This is the end of a robot arm, where customers bolt on their tools. Outer face to ISO 9409-1-50-4-M6: Ø63, four M6 on Ø50, a Ø31.5 H7 recess and a Ø6 H7 pin hole on the same Ø50.

The other end is a socket, its mouth 41.55 mm from the tool face. It takes a Ø56 spigot that stops 8 mm in, with a Ø53 O-ring nose 4 mm beyond. Six radial countersunk M2.5 screws sit 4 mm from the mouth. A Ø3 dowel clocks it, 90° from the pin hole and 30° from the nearest screws, and a 7 mm rubber band covers the screws.

Inside goes a Ø47 circuit board on two 6 mm standoffs, 40 mm apart, with M2.5 studs 6 mm long, and room for half a turn of spare wire. An M8 panel connector faces sideways, on the pin hole's side, and screws into the wall with an M8 x 1 thread 5 mm long. Peak torque is 12 Nm; IP64. We make 2,000 a year.

The standard face and the socket must run true to each other, so the piece is turned from 6061, then drilled and milled, and anodised.

The length is given, so the work is in sharing it out. The floor is 14 mm thick. The M6 threads are 9 mm deep. Their holes are drawn flat at 12 mm, and the drill's point must stop there too, which leaves 2 mm of metal and keeps the board's room sealed; a 118° point run 1.5 mm deeper would leave only 0.5 mm. With a 140° drill the full bore then ends at 11.1 mm, deep enough for a bottoming tap. The recess is 6.5 mm deep. The board's threads stand outside it, at radius 20, where the floor has its full thickness.

Behind the floor a Ø50 room takes the board and the spare wire. The socket has a ledge for the spigot, a 30° cone that leads in the O-ring, and a rebate for the band.

The connector sits 24 mm from the tool face, on a small flat milled at radius 30. The wall there is 5 mm thick, enough for its thread and seal.

CAD program (CadQuery, mm):

```python
"""Tool flange."""

import math
import cadquery as cq

TOOL_OFFSET = 81.9
PITCH = {2: 0.4, 2.5: 0.45, 3: 0.5, 4: 0.7, 5: 0.8, 6: 1, 8: 1.25, 10: 1.5}
CLEARANCE = {2: 2.4, 2.5: 2.9, 3: 3.4, 4: 4.5, 6: 6.6}
SUNK_HEAD = 2.24
REBATE = 1.2
LEAD_IN = 0.4
CLOCK_SLOT = (3.04, 4.4)
NOSE_STEP = 1.5
NOSE_L = 4
NOSE_SPARE = 0.3
NOSE_LEAD = (0.5, 30)


class JointSize:
    """The joint that the flange is fitted to. The flange takes only its seam, r, band, socket and coupling sizes."""

    def __init__(s, r, seam, band, socket_wall, coupling_m, coupling_n, screw_at):
        s.r = r
        s.seam = seam
        s.band = band
        s.socket_wall = socket_wall
        s.coupling_m = coupling_m
        s.coupling_n = coupling_n
        s.screw_at = screw_at
        s.socket_l = s.screw_at + 4
        s.socket_deep = s.socket_l + NOSE_L + NOSE_SPARE
        s.socket_r = s.r - s.socket_wall
        s.nose_r = s.socket_r - NOSE_STEP


SIZE_0 = JointSize(r=32, seam=40.35, band=7, socket_wall=4, coupling_m=2.5, coupling_n=6, screw_at=4)
FLANGE_R, FLANGE_L = 31.5, TOOL_OFFSET - SIZE_0.seam
FLANGE_CIRCLE, FLANGE_M, FLANGE_RECESS, FLANGE_PIN, FLANGE_DEEP = 25, 6, 31.5, 6, 6.5  # ISO 9409-1-50-4-M6
FLANGE_THREAD, FLANGE_FLOOR, FLANGE_ROOM_R = 9, 14, 25
TOOL_PLUG_M, TOOL_PLUG_Z, TOOL_PLUG_FLAT, TOOL_PLUG_SEAT = 8, 24, 12, 30
TOOL_BOARD_HOLES = 20
TOOL_BOARD_THREAD = 7


def tan(angle):
    return math.tan(math.radians(angle))


def polar(r, angle, z=0):
    return cq.Vector(r * math.cos(math.radians(angle)), r * math.sin(math.radians(angle)), z)


def tap_drill_depth(m, deep):
    return deep + 3 * PITCH[m]


def tapped(places, m, deep, way=-1):
    """Blind threads, with the tapping drill's hole beyond them."""
    threads = places.circle(m / 2).extrude(way * deep)
    drilled = places.circle((m - PITCH[m]) / 2).extrude(way * tap_drill_depth(m, deep))
    return threads.union(drilled)


def radial_seat(z, r, angle):
    """A plane that looks outward from a coupling."""
    return cq.Plane(origin=polar(r, angle, z), xDir=(0, 0, 1), normal=polar(1, angle))


def countersink_d(m):
    return round(SUNK_HEAD * m + 0.1, 1)


def seal_bore_corners(s, z):
    """In a socket whose mouth looks up at z: from the ledge, down the cone, to the end of the O-ring's bore."""
    ledge, (wider, slope) = z - s.socket_l, NOSE_LEAD
    return [(s.socket_r, ledge), (s.nose_r + wider, ledge), (s.nose_r, ledge - wider / tan(slope)), (s.nose_r, z - s.socket_deep)]


def socket_corners(s, z):
    """A turned socket whose mouth looks up at z: from the rebate, over the mouth, down to the end of the O-ring's bore."""
    return [(s.r - REBATE, z - s.band), (s.r - REBATE, z), (s.socket_r + LEAD_IN, z), (s.socket_r, z - LEAD_IN), *seal_bore_corners(s, z)]


def tool_flange_section():
    s = SIZE_0
    return cq.Workplane("XZ").polyline([
        (0, FLANGE_DEEP), (FLANGE_RECESS / 2, FLANGE_DEEP),
        (FLANGE_RECESS / 2, 0.5), (FLANGE_RECESS / 2 + 0.5, 0),
        (FLANGE_R - 0.8, 0), (FLANGE_R, 0.8), (FLANGE_R, FLANGE_L - s.band),
        *socket_corners(s, FLANGE_L),
        (FLANGE_ROOM_R, FLANGE_L - s.socket_deep), (FLANGE_ROOM_R, FLANGE_FLOOR), (0, FLANGE_FLOOR),
    ]).close()


# its face is ISO 9409-1-50-4-M6
flange = tool_flange_section().revolve(360, (0, 0, 0), (0, 1, 0))
flange = flange.cut(tapped(cq.Workplane("XY").polarArray(FLANGE_CIRCLE, 45, 360, 4), FLANGE_M, FLANGE_THREAD, 1))

pin = cq.Workplane("XY", origin=(0, FLANGE_CIRCLE, 0))
flange = flange.cut(pin.circle(FLANGE_PIN / 2).extrude(FLANGE_DEEP))
flange = flange.cut(pin.circle((FLANGE_PIN - 0.2) / 2).extrude(FLANGE_DEEP + 1))

board_holes = cq.Workplane("XY", origin=(0, 0, FLANGE_FLOOR)).polarArray(TOOL_BOARD_HOLES, 0, 360, 2)
flange = flange.cut(tapped(board_holes, 2.5, TOOL_BOARD_THREAD))

# the connector's flat
flange = flange.cut(
    cq.Workplane("XY", origin=(0, TOOL_PLUG_SEAT, TOOL_PLUG_Z))
    .box(FLANGE_R, 3, TOOL_PLUG_FLAT, centered=(True, False, True))
)
flange = flange.cut(
    cq.Workplane("XZ", origin=(0, TOOL_PLUG_SEAT, TOOL_PLUG_Z)).circle(TOOL_PLUG_M / 2).extrude(8)
)

# Head seats of a coupling's radial screws, as far from the mouth as the flat ring covers them.
for k in range(SIZE_0.coupling_n):
    seat = radial_seat(FLANGE_L - SIZE_0.screw_at, SIZE_0.r - REBATE + 0.05, (k + 0.5) * 360 / SIZE_0.coupling_n)
    flange = (
        flange.copyWorkplane(cq.Workplane(seat))
        .pushPoints([(0, 0)])
        .cskHole(CLEARANCE[SIZE_0.coupling_m], countersink_d(SIZE_0.coupling_m) + 0.1, 90, SIZE_0.socket_wall)
    )

flange = flange.cut(
    cq.Workplane("XY", origin=(SIZE_0.r - SIZE_0.socket_wall / 2, 0, FLANGE_L - CLOCK_SLOT[1]))
    .box(SIZE_0.socket_wall + 1, *CLOCK_SLOT, centered=(True, True, False))
)

result = flange
```
